Each wheel module of a combat robot swivels in a foot plate that stands clear of the side rail. A part is needed to hold that foot plate to the rail's flange. Four are needed a year.

Datum: on the flange's outer face, in line with the foot plate's inner edge; u runs towards the robot's middle, v away from the flange.

- Flange: upright aluminium 6061 plate, 6 mm thick, from u = 151 to -152.
- Foot plate: 6061, 10 mm thick, from u = 0 to -152 and v = 69 to 221. Its top must stay clear of this part.
- Load: 1.7 kN in any horizontal direction at u = -76, v = 145.
- A rope block, 64 mm long and 25 mm wide, must fit on top at any of three places, centred at (u, v) = (21, 80), (45, 56) and (69, 32). Its length, and its two 5.5 mm holes 39 mm apart, lie along the line on which u and v grow equally.

The load lies in the plane of the foot plate, so one flat plate in that plane is the stiffest link. I laser-cut it from 10 mm aluminium 6061, the foot plate's own thickness and alloy. The two lie flush and can be welded.

The plate fills the 69 mm between flange and foot plate over the foot plate's full width. It then runs on as a triangle with a 45° edge, from u = 149 on the flange to v = 149 beside the foot plate. So it holds the foot plate on two sides. A force along the flange gives 1,700 × 0.145 = 247 N m there, under 2 MPa across the 301 mm width.

The 45° edge passes 36 mm from each block centre, so the 64 mm block stands 4 mm inside it. At the third place the block's corner comes within 0.5 mm of the flange, at u = 55, so the weld on top along the flange must leave u = 48 to 62 free. At the first place the block laps the foot plate's corner by 8 mm, so any weld on that seam must be ground flush under it. Six M5 threads serve the three places; 10 mm of plate gives them two diameters. The 3 mm flats at the triangle's ends avoid knife edges.

The model, in CadQuery:

```python
"""Gusset. In the brief's terms x = 267 - u and y = 283 + v; z = 0 is the middle of the plate's thickness."""

import math
import cadquery as cq

PLATE = 10
THIN_PLATE = 6
LENGTH, WIDTH = 838, 554
RAIL_OUT = WIDTH / 2
TOWER_W = 152
AXIS_X, AXIS_Y = (LENGTH - TOWER_W) / 2, 428
TOWER_IN = AXIS_X - TOWER_W / 2
BRACKET_Y = RAIL_OUT + THIN_PLATE
GUSSET_START, GUSSET_LAND = 118, 3
GUSSET_TIP = BRACKET_Y + TOWER_IN - GUSSET_START
BLOCK_SCREWS = 39
BLOCK_X, BLOCK_Y, BLOCK_STEP = 246, 363, 34  # the gusset is tapped for the block in three places
DIAGONAL = math.sqrt(0.5)
GUSSET_THREADS = [(BLOCK_X + (i * BLOCK_SCREWS / 2 - k * BLOCK_STEP) * DIAGONAL, BLOCK_Y - (i * BLOCK_SCREWS / 2 + k * BLOCK_STEP) * DIAGONAL) for k in range(3) for i in (-1, 1)]


def gusset_outline():
    back = AXIS_Y - TOWER_W / 2
    return cq.Workplane("XY").polyline([
        (GUSSET_START, BRACKET_Y), (LENGTH / 2, BRACKET_Y), (LENGTH / 2, back), (TOWER_IN, back), (TOWER_IN, GUSSET_TIP),
        (TOWER_IN - GUSSET_LAND, GUSSET_TIP), (GUSSET_START, BRACKET_Y + GUSSET_LAND),
    ]).close()


gusset = (
    gusset_outline()
    .extrude(PLATE / 2, both=True)
    .faces(">Z")
    .workplane(origin=(0, 0, 0))
    .pushPoints(GUSSET_THREADS)
    .hole(5)
)

result = gusset
```
